Any one of three live poles, or a test button, must be able to release a breaker's latch through one bar. From its pivot, a 3.4 steel pin between frame plates 21 apart, with y toward the latch and z to the front: the latch's back rests at y 7.5 on a hardened pawl, 5 × 5 × 1, which the bar carries, and presses it with 27 N when the breaker is on, 49 N at most. A lift of 0.85 frees it. At x 0 and ±25, live screws push toward +y at z −9, and magnet armatures 6 wide at z −12. The button presses near (8, 16), at 8 to 9.8 from the centre on both sides of the handle. A 2 N spring returns the bar at z −9. Behind the pivot, each plate is notched to let the bar through; the notch's edges stop it at y −3.5 at rest and after a turn of 9.5°. Friction is about 0.15. The bar separates 600 V from the frame. 100,000 a year.

Live screws on one side and a steel frame on the other ask for an insulator that stays stiff when warm: glass-filled, flame-retardant PBT, injection moulded along the pivot. Resin would wear at the latch, so the hardened pawl is moulded in, keyed by a 1.2 hole that fills with resin.

A blade 58 wide reaches past the armatures of the outer poles. It spans z −14 to −6, so screws and armatures both strike it. With the breaker on, freeing the pawl takes 27 × 0.15 × 7.5 / 9 = 3.4 N at a screw; spring and pivot bring it to about 6 N. The turn is 6.5°, since 7.5 × sin 6.5° = 0.85.

The hub is 20.6 wide between the plates, and its bore is reamed to 3.5 for an even fit. A finger 19.4 wide rises to the button, so that it can be pressed on both sides of the handle. A small spigot behind the blade holds the spring.

The part in FreeCAD (millimetres):

```python
"""Trip bar."""

import math

import FreeCAD as App
import Part
from FreeCAD import Vector

DRAFT, PLAY = 0.6, 0.1
X_AXIS = Vector(1, 0, 0)


def turn(point, angle):
    return App.Rotation(Vector(0, 0, 1), angle).multVec(Vector(*point))


PITCH = 25
SIDES = (-1, 1)
POLE_W = 21
PIVOT_D = 3.5
LATCH = Vector(49.5, 43, 0)
LATCH_BACK = -3
BAR = Vector(39, 60, 0)
BLADE_Y = (-3.5, -1)
BLADE_Z = (-14, -6)
BAR_SPRING_Z = -9
FINGER = Vector(7.3, 15.1, 0)
FINGER_R = 1.2
FINGER_W = 19.4
PAWL_L, PAWL_T, PAWL_Z, PAWL_REACH = 5, 1, -0.3, LATCH.x + LATCH_BACK - BAR.x


def rounded(corners, r=0, x=0, inset=0):
    """Draws a polygon of (y, z) corners, counterclockwise, at x, with corners of radius r, all moved in by inset."""
    points, bends = [Vector(x, c[0], c[1]) for c in corners], []
    for before, point, after in zip(points[-1:] + points, points, points[1:] + points):
        a, b = (before - point).normalize(), (after - point).normalize()
        corner = point + X_AXIS.cross(b - a) * (inset / (1 - a.dot(b)))
        if r:
            # outer corners get sharper as the outline shrinks, inner ones get rounder
            radius = r - math.copysign(inset, X_AXIS.dot(b.cross(a)))
            run = radius * (a + b).Length / (a - b).Length
            middle = radius * (2 / (a - b).Length - 1)
            bends.append([corner + a * run, corner + (a + b).normalize() * middle, corner + b * run])
        else:
            bends.append([corner])
    edges = []
    for bend, following in zip(bends, bends[1:] + bends):
        if len(bend) > 1:
            edges.append(Part.Arc(*bend).toShape())
        edges.append(Part.LineSegment(bend[-1], following[0]).toShape())
    return Part.Wire(edges)


def narrowing(length):
    return length * math.tan(math.radians(DRAFT))


def drafted(corners, length, r=0):
    """Extrudes a polygon along x with draft, so that it narrows as it goes."""
    return Part.makeLoft([rounded(corners, r), rounded(corners, r, length, narrowing(length))], True, True)


def make_pawl():
    pawl = Part.makeBox(PAWL_L, PAWL_L, PAWL_T, Vector(-PAWL_L / 2, PAWL_REACH - PAWL_L, PAWL_Z))
    pawl = pawl.makeFillet(0.5, [e for e in pawl.Edges if e.BoundBox.ZLength > PAWL_T / 2])
    # keys it in the trip bar
    return pawl.cut(Part.makeCylinder(0.6, PAWL_T + 2, Vector(0, PAWL_REACH - 2.9, PAWL_Z - 1)))


(y0, y1), (z0, z1) = BLADE_Y, BLADE_Z

# across all poles
blade = drafted([(y0, z0), (y1, z0), (y1, z1), (y0, z1)], PITCH + 4)

hub_l = (POLE_W - 0.4) / 2
hub = Part.makeCone(3.4, 3.4 - narrowing(hub_l), hub_l, Vector(0, 0, 0), X_AXIS)
hub = hub.rotated(Vector(0, 0, 0), X_AXIS, 140)  # hides the seam in the web
web = drafted([(y0, z1 - 1), (y1, z1 - 1), (y1, 0), (y0 + 0.5, 0)], hub_l)

# with the seat of the pawl
tip = [FINGER + turn((FINGER_R, s * FINGER_R, 0), 42) for s in SIDES]
finger = drafted([(0, -1.9), (5.5, -1.6), (5.5, 2), (1.8, 3.5), (1.8, 9), *tip, (-1.2, 10.2), (-1.2, 0)],
                 FINGER_W / 2, FINGER_R - PLAY)

half = [blade, hub, web, finger]
other_half = [s.mirror(Vector(0, 0, 0), X_AXIS) for s in half]
spring_pad = Part.makeBox(2, 3, 2, Vector(-1, y1 - 1, BAR_SPRING_Z - 1))
bar = blade.multiFuse(half[1:] + other_half + [spring_pad]).removeSplitter()

bore = Part.makeCylinder(PIVOT_D / 2, POLE_W, Vector(-POLE_W / 2, 0, 0), X_AXIS)
bar = bar.cut(bore).cut(make_pawl())

result = bar.removeSplitter()
Part.show(result)
```
